Holds carrier tape down on its track and sprocket, yet swings up for loading. Datum: hinge axis, x to the rear, y up, z=0 at the track's sprocket-side face.
- Track: 16.9 mm wide; tape floor y=13, side lips y=13.8.
- Hinge: 3.95 mm shoulders on both sides, 1.7 mm long.
- Sprocket: centre (−61.5,−6), tip radius 20.2, tape-hole line z=−3.9.
- Pick point: x=−61.5, z=−9.4; pockets 8.4 mm wide.
- Cover film, 9.3 mm wide, leaves upward before the pick point.
- A lock finger pushes up at (19.6,6) on the film side.
- Carries a sliding shutter on rivets at (−46,7.5) and (−30,7.5), and its 1.6 N spring at (−74.7,18), z=−2.6.
- A 3 mm peg, standing out on the sprocket side, sweeps x −65 to −55.6 at y=6.1 to 7.5.
- Paper dust; 3,000 a year.

A channel that straddles the track can hinge on both sides and stay square. It is laser-cut from 0.8 mm stainless 304 and bent.

The inside is 18.4 mm wide, leaving 0.7 to 0.8 mm on each side of the track. The roof rests on the lips, so the tape has 0.8 mm of height however hard the lock presses.

- The pick window is 9 × 10.4 mm, wider than the pockets.
- An 18 × 2.2 mm slot gives the sprocket's teeth room, since their tips stand above the roof's underside.
- The film folds back through a 2.5 × 10 mm slot, 23.5 mm before the pick point. From there the roof covers the open pockets.

Behind the hinge, a tail on the film side takes the lock finger: pushing it up presses the front down. The sprocket-side cheek is cut away round the moving peg. A bent ear holds the shutter's spring.

The part in OpenSCAD (millimetres):

```openscad
// Tape guide.

$fn = 96;
eps = 0.01;

TRACK_Y = 57;
LIP = 0.8;
POCKET_Z = -11.5;
POCKET_WIDTH = 8.4;
HOLE_LINE = POCKET_Z + 5.5;
SPROCKET = [26.5, 38];
GUIDE_PIVOT = [88, 44];
GUIDE_T = 0.8;
GUIDE_Z = -1.3;
GUIDE_INSIDE = 18.4;
SHUTTER_RIVETS = [[42, 51.5], [58, 51.5]];
GUIDE_FRONT = 14.5;
EAR_Y = 62;                 // ear for the shutter's spring
EAR_Z = -4.7;
EAR_WIDTH = 3.4;
GUIDE_TAIL = 50;

front = GUIDE_FRONT;
back = 84;
top = TRACK_Y + LIP - GUIDE_T;
roof_y = top + GUIDE_T;                        // inner face of the roof
cheek_z = GUIDE_Z - GUIDE_INSIDE - GUIDE_T;    // outer face of the film cheek
lap = 0.5;                                     // the bends reach this far into the cheeks

function xy(p) = [p.x, p.y];
function unit(v) = v / norm(v);

// The arc of radius r that rounds corner b between a and c.
function arc(a, b, c, r) =
    let (u = unit(a - b), v = unit(c - b),
         half = acos(u * v) / 2,
         centre = b + unit(u + v) * r / sin(half),
         s = b + u * r / tan(half) - centre,
         start = atan2(s.y, s.x),
         turn = sign(cross(v, u)) * (180 - 2 * half),
         n = ceil($fn * abs(turn) / 360))
    [for (i = [0:n]) centre + r * [cos(start + turn * i / n), sin(start + turn * i / n)]];

// A polygon of [x, y] or [x, y, radius] corners.
module outline(corners) {
    n = len(corners);
    polygon([for (i = [0:n - 1])
        let (c = corners[i])
        each len(c) == 3
            ? arc(xy(corners[(i + n - 1) % n]), xy(c), xy(corners[(i + 1) % n]), c[2])
            : [c]]);
}

module rounded_rectangle(width, height, r) {
    offset(r) square([width - 2 * r, height - 2 * r], center = true);
}

module slot(length, width) {
    hull()
        for (side = [-1, 1])
            translate([side * (length - width) / 2, 0]) circle(d = width);
}

// Through holes along z.
module drill(diameter, points) {
    for (p = points)
        translate([p.x, p.y, cheek_z - eps])
            cylinder(d = diameter, h = GUIDE_INSIDE + 2 * GUIDE_T + 2 * eps);
}

module pivot_cheek() {
    translate([0, 0, GUIDE_Z])
        linear_extrude(GUIDE_T)
            outline([[front, top], [front, 48, 1], [19.5, 46, 1], [19.5, 54, 1.5],
                     [36, 54, 1.5], [36, 46, 1], [54, 45, 3], [63, 35.5, 5],
                     [92, 36.5, 10], [112, 43, 2], [114, 56, 2], [back, 56], [back, top]]);
}

module film_cheek() {
    translate([0, 0, cheek_z])
        linear_extrude(GUIDE_T)
            outline([[front, top], [back, top], [back, 55.5, 0.5], [109, 55.5, 1],
                     [109, GUIDE_TAIL, 0.5], [94, GUIDE_TAIL, 1], [94, 37, 5], [66, 37, 5],
                     [52, 47, 5], [23, 47, 3], [23, 55.8, 0.5], [front, 55.8]]);
}

// The roof with the bends to both cheeks.
module roof() {
    difference() {
        translate([front, 0, 0])
            rotate([90, 0, 90])
                linear_extrude(back - front)
                    outline([[top - lap, GUIDE_Z + GUIDE_T],
                             [roof_y + GUIDE_T, GUIDE_Z + GUIDE_T, 2 * GUIDE_T],
                             [roof_y + GUIDE_T, cheek_z, 2 * GUIDE_T],
                             [top - lap, cheek_z],
                             [top - lap, cheek_z + GUIDE_T],
                             [roof_y, cheek_z + GUIDE_T, GUIDE_T],
                             [roof_y, GUIDE_Z, GUIDE_T],
                             [top - lap, GUIDE_Z]]);
        translate([0, roof_y + GUIDE_T + eps, 0])
            rotate([90, 0, 0])
                linear_extrude(GUIDE_T + 2 * eps) {
                    translate([SPROCKET.x, POCKET_Z + 1])    // pick window
                        rounded_rectangle(9, POCKET_WIDTH + 2, 0.5);
                    translate([SPROCKET.x, HOLE_LINE])       // room for the teeth
                        slot(18, 2.2);
                    translate([50, POCKET_Z])                // the film folds back through this slot
                        rounded_rectangle(2.5, 10, 0.5);
                }
    }
}

// A tab with a spring's eye, bent up off the front of the roof.
module ear() {
    tip = EAR_Y + 1.5;
    low = EAR_Z - EAR_WIDTH / 2;
    high = EAR_Z + EAR_WIDTH / 2;
    intersection() {
        translate([0, 0, low - 1])
            linear_extrude(EAR_WIDTH + 2)
                outline([[front + GUIDE_T, roof_y],
                         [front - 2 * GUIDE_T, roof_y, 2 * GUIDE_T],
                         [front - 2 * GUIDE_T, tip + 1],
                         [front - GUIDE_T, tip + 1],
                         [front - GUIDE_T, roof_y + GUIDE_T, GUIDE_T],
                         [front + GUIDE_T, roof_y + GUIDE_T]]);
        translate([front - 2 * GUIDE_T - 1, 0, 0])
            rotate([90, 0, 90])
                linear_extrude(3 * GUIDE_T + 2)
                    difference() {
                        outline([[top, low], [tip, low, 1], [tip, high, 1], [top, high]]);
                        translate([EAR_Y, EAR_Z]) circle(0.5);
                    }
    }
}

module guide() {
    difference() {
        union() {
            pivot_cheek();
            roof();
            film_cheek();
            ear();
        }
        drill(4, [GUIDE_PIVOT]);
        drill(2, SHUTTER_RIVETS);
    }
}

// The origin is at the pivot, on the inner face of its cheek.
translate([-GUIDE_PIVOT.x, -GUIDE_PIVOT.y, -GUIDE_Z]) guide();
```
